The face of a toy robot has a tinted window that needs a bright red frame, which must also keep the window in; 100,000 are needed a year. With the centre of the face's sphere as datum (x sideways, z up, mm), the ABS face has a skin radius of 41 and a recess with a floor radius of 38.7, its walls running straight back. The recess is 0.1 larger all round than the mirrored outline (0, 15.2), (9.8, 15.6), (14.5, 18.3), (26.4, 11.4), (25.7, 4), (23.3, −3), (19.3, −9), (9, −9), (8.2, −7), (0, −6.7). The window pack fills it flush with the skin, and its edge lies about 1.3 inside that outline. The frame goes in last, from the front, may stand 2 mm above the skin, and must resist a child's picking fingers.

One piece has to frame the window and retain it, so the section is an L. Its foot is 1.1 mm wide and fills the space between the recess wall and the window pack, with 0.1 mm left on the inside and, through its draft, up to 0.3 mm on the outside. Above the skin a lip 1 mm thick widens the section to 1.8 mm and reaches 0.6 mm over the window's edge. The window cannot come forward while the rim is in place.

The back follows a sphere of 38.72 mm radius, so the foot sits on the recess floor all round and can be glued there. ABS suits that, because the face is ABS too, and it carries the red in the material, where picking cannot chip it. The rim is injection moulded. Its flanks have 0.6° of draft toward the front, and the outer front edge is rounded by 0.5 mm, which gives a fingernail less to catch.

The part in CadQuery (millimetres):

```python
"""Visor rim. Its lip holds the window pack down in its recess.

The centre of the face's sphere lies at (0, 5.3, 162); the front is toward -y.
"""

import math
import cadquery as cq

PIN_DRAFT = 0.6
HEAD_Z = 162
FACE_R = 41
FACE_Y = 5.3
VISOR = [(0, 177.2), (9.8, 177.6), (14.5, 180.3), (26.4, 173.4), (25.7, 166), (23.3, 159), (19.3, 153), (9, 153), (8.2, 155), (0, 155.3)]
RIM_W = 1.8
RIM_PROUD = 1
RIM_LIP = 0.7
VISOR_DEPTH = 2.3


def both(half):
    """A whole outline from its right half."""
    return [*half, *((-x, z) for x, z in reversed(half) if x)]


def grown(points, by):
    """The polygon with every side moved outward."""
    corners = [cq.Vector(*p) for p in points]
    sides = list(zip(corners, corners[1:] + corners[:1]))
    sense = math.copysign(1, sum(a.cross(b).z for a, b in sides))
    normals = [(b - a).normalized().cross(cq.Vector(0, 0, sense)) for a, b in sides]
    return [(c + (m + n) * (by / (1 + m.dot(n)))).toTuple()[:2] for c, m, n in zip(corners, normals[-1:] + normals, normals)]


def face_ball(depth=0):
    """A sphere whose poles and seam are turned away from the part that is used."""
    return cq.Workplane(cq.Plane((0, FACE_Y, HEAD_Z), (0, 1, 0), (0, 0, 1))).sphere(FACE_R - depth)


def visor_prism(inward):
    """The visor's outline from y = -19 to y = -40, narrowing toward the front."""
    length = 40 - 19
    draft = length * math.tan(math.radians(PIN_DRAFT))
    return (
        cq.Workplane("XZ", origin=(0, -19, 0))
        .polyline(grown(both(VISOR), -inward))
        .close()
        .workplane(offset=length)
        .polyline(grown(both(VISOR), -inward - draft))
        .close()
        .loft(ruled=True)
    )


rim = (
    visor_prism(0)
    .intersect(face_ball(-RIM_PROUD))
    .faces("%SPHERE")
    .edges()
    .fillet(0.5)
    .cut(face_ball(VISOR_DEPTH - 0.02))
    .cut(visor_prism(RIM_W - RIM_LIP).intersect(face_ball()))
    .cut(visor_prism(RIM_W))
)

result = rim
```
